Oil at up to 170 bar fills this tube and pushes out a 38.1 mm plunger that lifts the mast of a driverless forklift. It stands in a steel base and carries a steel collar, each with a socket of 57.45 mm bore, 6 mm deep below and 10 mm deep above; the socket floors are 772 mm apart. The plunger's seals sit in a gland above the tube. A guide piston on the plunger's lower end, turned to suit the tube, must stand out at least 4 mm all round the plunger to stop it at the gland, where its full 19.4 kN then pulls on the tube, besides the oil's own pressure on the gland. Each truck has two such cylinders, which makes 600 tubes a year.

No seal runs on the bore, so it needs no honing. Drawn S355 tube can be used as it comes, sawn to 772 mm.

An outside diameter of 57.15 mm slides into the sockets with 0.3 mm of play and is welded there. A 4.76 mm wall leaves a 47.6 mm bore. A piston with 0.2 mm of clearance all round then stands 4.6 mm out from the plunger.

At 17 MPa the stress at the inner wall is 17 × (28.6² + 23.8²)/(28.6² - 23.8²) = 94 MPa. At the end of the stroke, plunger and oil together pull with the pressure on the whole bore, 17 × 1,782 = 30.3 kN; over 783 mm² that adds 39 MPa along the tube. Both are far below the 355 MPa yield, which leaves a margin for the welds.

The model, in build123d:

```python
"""Cylinder barrel."""

from build123d import *

BARREL = (57.15, 4.76)
CYLINDER_BASE_TOP = 138
COLLAR_Z = (900, 990)
COLLAR_SOCKET = 10
ON_BASE = (Align.CENTER, Align.CENTER, Align.MIN)
BARREL_L = COLLAR_Z[0] + COLLAR_SOCKET - CYLINDER_BASE_TOP
BARREL_BORE = BARREL[0] - 2 * BARREL[1]

with BuildPart() as barrel:
    Cylinder(BARREL[0] / 2, BARREL_L, align=ON_BASE)
    Hole(BARREL_BORE / 2)

result = barrel.part
```
